Four upright posts on the chassis of an orchard machine carry roller channels on their sides. Their upper ends are open and need closing, so that mud and wash water cannot fill them. We build 40 machines, so 160 closures a year.

Each post is steel box section, 50 x 60 mm outside, with 4 mm walls and 6 mm outside corner radii. It is sawn square at the top. Its lower end is already welded shut against a beam.

The closure carries no load. It must survive vibration and a pressure washer for the life of the machine, and it is painted together with the chassis. Fit it while the frame is still in the welding shop.

With no load to carry, the questions are how the closure is held and what happens inside the post. A plastic plug would not survive the welding shop, so I weld on a plate of 3 mm S235, laser-cut.

The plate measures 48 x 58 mm, 1 mm inside the post's outline all round. That leaves a ledge for the weld bead, while the plate still rests on 3 mm of each wall. Its corners are rounded to 6 mm to follow the tube.

The post's foot is already shut, so a plain plate would trap hot air, which blows through the last of the weld. A 4 mm hole in the middle lets it out. But the hole faces upward and the post has no drain. Left open, it lets in rain and the pressure washer's jet, and that water stays and rusts the post from inside. So once the seam has cooled, the welder closes the hole with a spot of weld, before the frame is painted. So short a weld hardly warms the air inside, and the post is then shut all round.

The part in build123d (millimetres):

```python
"""Post cap."""

import math
from collections import namedtuple
from functools import cache
from build123d import *

Z = Vector(0, 0, 1)
Tube = namedtuple("Tube", "w h wall")  # box, channel or angle section


def cos(degrees):
    return math.cos(math.radians(degrees))


CAP_T, VENT_D = 3, 4
POST = Tube(50, 60, 4)
HEAD_BAR = Tube(80, 50, 8)
HEAD_BAR_MITRE = 50  # degrees off square at which the head bar's ends are cut, so its cap is longer
SCISSOR = Tube(50, 100, 5)
DECK_BEAM = Tube(40, 120, 3)
HOOP = Tube(50, 50, 3)
HEAD_POST = Tube(80, 50, 4)
HEAD_BEAM = Tube(40, 70, 4)
FORK_BEAM = Tube(60, 60, 8)
MAST_TIE = Tube(140, 70, 4)


def at(origin, z=Z, x=None):
    return Location(Plane(origin=origin, x_dir=x, z_dir=z))


def outline(*corners):
    """A sketch through corners (x, y), or (x, y, radius) where they are rounded."""
    with BuildSketch(mode=Mode.PRIVATE) as sketch:
        Polygon(*[corner[:2] for corner in corners], align=None)
        for x, y, radius in (corner for corner in corners if len(corner) == 3):
            fillet(sketch.vertices().sort_by_distance((x, y, 0))[0], radius)
    return sketch.sketch


def plate(sketch, thickness, on=Plane.XY, mode=Mode.ADD):
    extrude(on * sketch, thickness, dir=on.z_dir, mode=mode)


def block(x, y, z, radius=0, mode=Mode.ADD):
    """A block between two values of x, y and z, its upright edges rounded."""
    plate(outline(*[(a, b, radius)[: 2 + bool(radius)] for a, b in ((x[0], y[0]), (x[1], y[0]), (x[1], y[1]), (x[0], y[1]))]), z[1] - z[0], Plane.XY.offset(z[0]), mode)


def holes(d, spots, way=Z):
    """Through holes along an axis; spots are their other two coordinates, in the order x, y, z."""
    place = {0: lambda a, b: (0, a, b), 1: lambda a, b: (a, 0, b), 2: lambda a, b: (a, b, 0)}[tuple(way).index(1)]
    with Locations(*[at(place(*spot), way) for spot in spots]):
        Hole(d / 2)


def cap(size):
    """A vented plate that closes a box section, set in for its weld."""
    block((1 - size.w / 2, size.w / 2 - 1), (1 - size.h / 2, size.h / 2 - 1), (0, CAP_T), 1.5 * size.wall)
    holes(VENT_D, [(0, 0)])


CAPS = {"Post cap": POST, "Arm cap": SCISSOR, "Bar cap": HEAD_BAR._replace(w=round(HEAD_BAR.w / cos(HEAD_BAR_MITRE))), "Head post cap": HEAD_POST, "Beam cap": DECK_BEAM,
        "Head cap": HEAD_BEAM, "Tie cap": FORK_BEAM, "Hoop cap": HOOP, "Mast cap": MAST_TIE}


@cache
def make_cap(name):
    with BuildPart() as lid:
        cap(CAPS[name])
    return lid.part


result = make_cap('Post cap')  # its vent is welded shut once the seam has cooled
```
